This upright guides the film carriage of a pallet wrapping robot. Datum: x rearward from its front face, y right of centre, z above floor (mm).

- Spans z 42 to 2,065.
- A 120 wide trolley passes out at the rear. Its upper 50 mm rollers bear rearward at x 145, y ±74 to ±92; side pads reach y ±101.
- Seat: six M10 at y ±70, z 310, 430, 550.
- Gearmotor: 60 pilot at y -8, z 1,977; four M6 at ±26.5 from it.
- Idler: M12 at y -8, z 110, adjustable 20 in height.
- M12 sensors: y 42, z 214 and 1,865. M20 lamp: y 0, z 1,527.
- 34 mm cable bush: y -70, z 1,655; another, held in the seat, passes through at z 490.
- Cover, M5: y ±86, z 1,597; y ±60, z 2,057.
- Foot, M6 in both sides: x 22 and 102, z 62.
- Loads: 470 N at x 324; 125 N film pull at z 1,914.
- 300 a year.

One folded channel can be both column and track. I laser the blank from 3.04 mm S235 and make four long bends: a 210 mm front, 148 mm sides and two lips turned in at the rear. The lips leave a 130 mm slot for the 120 mm trolley, and their inner faces are the upper rollers' track. The side walls stand 1 mm clear of each pad, which allows for the fold's tolerance.

Bending is small. Above the top bolts, carriage and film pull make about 296 N m; with a second moment near 5.6 million mm⁴ that is some 4.8 MPa.

Nearly all interfaces lie in the flat front wall, so the laser can cut most of them in the blank. The idler's hole is a 13 x 34 mm slot, which gives 21 mm of adjustment. Sensor holes are tapped M12 x 1; cover and foot holes take self-clinching nuts, because 3 mm is thin for their threads.

The part in build123d (millimetres):

```python
"""Mast. Its front face lies at x 88 here, so x is 88 more than in the brief; y and z are the same."""

import math
from build123d import *

def sin(degrees):
    return math.sin(math.radians(degrees))


def cos(degrees):
    return math.cos(math.radians(degrees))


def tan(degrees):
    return math.tan(math.radians(degrees))


def outline(corners):
    """A face inside corners (x, y) or (x, y, radius)."""
    points = [Vector(c[0], c[1]) for c in corners]
    edges, ends = [], []
    for k, (corner, point) in enumerate(zip(corners, points)):
        radius = corner[2] if len(corner) > 2 else 0
        back, on = (points[k - 1] - point).normalized(), (points[(k + 1) % len(points)] - point).normalized()
        half = back.get_angle(on) / 2
        ends.append((point + back * (radius / tan(half)), point + on * (radius / tan(half))))
        if radius:
            edges.append(Edge.make_three_point_arc(ends[-1][0], point + (back + on).normalized() * (radius / sin(half) - radius), ends[-1][1]))
    edges += [Edge.make_line(a[1], b[0]) for a, b in zip(ends, ends[1:] + ends[:1]) if (a[1] - b[0]).length > 1e-6]
    face = Face(Wire(edges))
    return face if face.normal_at().Z > 0 else -face


def folded(points, thickness, radius=None):
    """The section of bent sheet: one face runs through the points, and the metal lies to its left."""
    radius = radius or 1.25 * thickness
    points = [Vector(*p) for p in points]
    ways = [(b - a).normalized() for a, b in zip(points, points[1:])]
    near, far = [], []
    for point, before, after in zip(points, ways[:1] + ways, ways + ways[-1:]):
        turn = before.cross(after).Z
        left = Vector(0, 0, 1).cross(before + after).normalized()
        across = point + left * (thickness / left.dot(Vector(0, 0, 1).cross(after)))
        bent = abs(turn) > 1e-9
        near.append((point.X, point.Y, bent * (radius + thickness * (turn > 0))))
        far.append((across.X, across.Y, bent * (radius + thickness * (turn < 0))))
    return outline(near + far[::-1])


def rect(x0, y0, x1, y1, radius=0):
    return outline([(x0, y0, radius), (x1, y0, radius), (x1, y1, radius), (x0, y1, radius)])


def mirrored(corners):
    """Half an outline, completed across the X axis."""
    return corners + [(x, -y, *rest) for x, y, *rest in corners[::-1]]


def level(z):
    return Plane.XY.offset(z)


def across(x):
    """The plane at x, with Y to the right and Z up."""
    return Plane.YZ.offset(x)


def along(y):
    """The plane at y, with X to the right and Z up; it extrudes toward -y."""
    return Plane.XZ.offset(-y)


def drill(plane, spots, diameter, reach=15):
    with Locations(*(plane.location * Pos(*spot) for spot in spots)):
        Cylinder(diameter / 2, 2 * reach, mode=Mode.SUBTRACT)


CLEAR = {3: 3.4, 4: 4.5, 5: 5.5, 6: 6.6, 8: 9, 10: 11, 12: 13, 16: 17}


def polar(radius, count, first=0):
    return [(radius * cos(a), radius * sin(a)) for a in (first + 360 * k / count for k in range(count))]


def grid(xs, ys):
    return [(x, y) for x in xs for y in ys]


def pair(value):
    return -value, value


CLINCH = {4: 5.4, 5: 6.4, 6: 8.7}  # the hole for a self-clinching nut
SHEET = 3.04
MAST_FRONT, MAST_REAR, MAST_HALF = 88, 236, 105
MAST_FOOT, MAST_TOP = 42, 2065
LIFT_DOWN, LIFT_UP = 912, 688
MAST_BOLTS = grid(pair(70), (310, 430, 550))
LOOM_HOLE = 34
LOOM_Y = -70
LOOM_Z = (490, 1655)
SLOT_HALF = 65
CHAIN_PITCH = 12.7
CHAIN_Y = -8
IDLER_Z = 110
CHAIN_RUN = 147
DRIVE_Z = IDLER_Z + CHAIN_RUN * CHAIN_PITCH
GEAR_PILOT = 60
GEAR_SCREWS = polar(37.5, 4, 45)
ANCHOR_Z = IDLER_Z + 82 * CHAIN_PITCH
CLAMP_HALF = 2.5 * CHAIN_PITCH
LIMIT_REACH = CLAMP_HALF - 6  # the trolley's flange covers a sensor 6 before its buffer
LIMITS = [(42, ANCHOR_Z - LIFT_DOWN - LIMIT_REACH), (42, ANCHOR_Z + LIFT_UP + LIMIT_REACH)]
FOOT_SCREWS = grid((110, 190), [MAST_FOOT + 20])
LAMP_Z = 1527
COVER_TOP = 2046
COVER_HEEL = 1575
COVER_SCREWS = grid(pair(86), [COVER_HEEL + 22]), grid(pair(60), [COVER_TOP + 11])

with BuildPart() as mast:
    corners = [(MAST_REAR, SLOT_HALF), (MAST_REAR, MAST_HALF), (MAST_FRONT, MAST_HALF)]
    extrude(level(MAST_FOOT) * folded(mirrored(corners), SHEET), MAST_TOP - MAST_FOOT)
    face = across(MAST_FRONT)
    drill(face, MAST_BOLTS, CLEAR[10])
    drill(face, [(LOOM_Y, LOOM_Z[0])], LOOM_HOLE + 2)
    drill(face, [(LOOM_Y, LOOM_Z[1])], LOOM_HOLE)
    drill(face, [(0, LAMP_Z)], 20.5)
    drill(face, [(CHAIN_Y, DRIVE_Z)], GEAR_PILOT + 0.5)
    drill(face, [(CHAIN_Y + y, DRIVE_Z + z) for y, z in GEAR_SCREWS], CLEAR[6])
    drill(face, LIMITS, 12)
    drill(face, COVER_SCREWS[0] + COVER_SCREWS[1], CLINCH[5])
    extrude(face * rect(CHAIN_Y - 6.5, IDLER_Z - 20, CHAIN_Y + 6.5, IDLER_Z + 14, 6.5), SHEET, mode=Mode.SUBTRACT)
    drill(along(0), FOOT_SCREWS, CLINCH[6], 2 * MAST_HALF)

result = mast.part
```
